This is the hinge barrel of a gate that carries a 55 kg spare wheel on the back of a vehicle. It turns about a fixed upright pin of 25 mm diameter.

Heights are from the top of the pin's lower support:
- Two flanged bronze bushes are pressed in, one from each end: 32 mm outside, 30 mm long, with a flange 48 mm across and 2 mm thick. The lower flange rests on the support.
- The pin's head begins at 109 mm; about 1 mm of end float is wanted.
- The gate's arm, a box tube 50 mm wide with 4 mm walls, is welded to one side, from 6 to 106 mm.
- Each bush takes 8.8 kN sideways with the gate open.
- The space between the bushes holds grease, fed through an M6 nipple with 5.5 mm of thread.
- Mud and salt water. Yearly need: 1,500.

Two flanges and 1 mm of float leave 104 mm of the 109 for the barrel. Its top then comes level with the arm's, and 4 mm stand out below the arm for the weld.

I make it 50 mm across, as wide as the arm, so the arm's side walls run into its flanks and the 48 mm flanges sit fully on its ends. With the 32 mm bore that leaves a 9 mm wall, enough to hold a press fit next to a weld and to take the nipple's whole thread.

The material is weldable S235 tube, sawn and then bored right through in one chucking, so that both seats share an axis. It is bored before welding. The heat will pull it slightly, so the bushes are reamed in line after they are pressed in.

The nipple's hole is 54 mm above the lower end. The bushes leave 30 to 74 mm open, so grease enters between them and works outward, against the water.

The part in OpenSCAD (millimetres):

```openscad
// Sleeve. Its lower end lies on z = 0, which is 2 mm above the top of the pin's lower support.

$fn = 96;

PLATE = 5;
LEDGE = 103;
CHIN = LEDGE - PLATE;
ARM_H = 100;
ARM_Z = 160;
ARM_TOP = ARM_Z + ARM_H / 2;
SLEEVE_D = 50;
SEAT = 32;
BUSH_FLANGE = 2;
SPIGOT_H = PLATE + 1;
SLEEVE_Z = CHIN + SPIGOT_H + BUSH_FLANGE;

eps = 0.1;

module sleeve() {
    linear_extrude(ARM_TOP - SLEEVE_Z)
        difference() {
            circle(d = SLEEVE_D);
            circle(d = SEAT);
        }
}

module cross_hole() {
    translate([0, 0, ARM_Z - SLEEVE_Z])
        rotate([0, 90, 0])
            cylinder(r = 3, h = SLEEVE_D / 2 + eps);
}

difference() {
    sleeve();
    cross_hole();
}
```
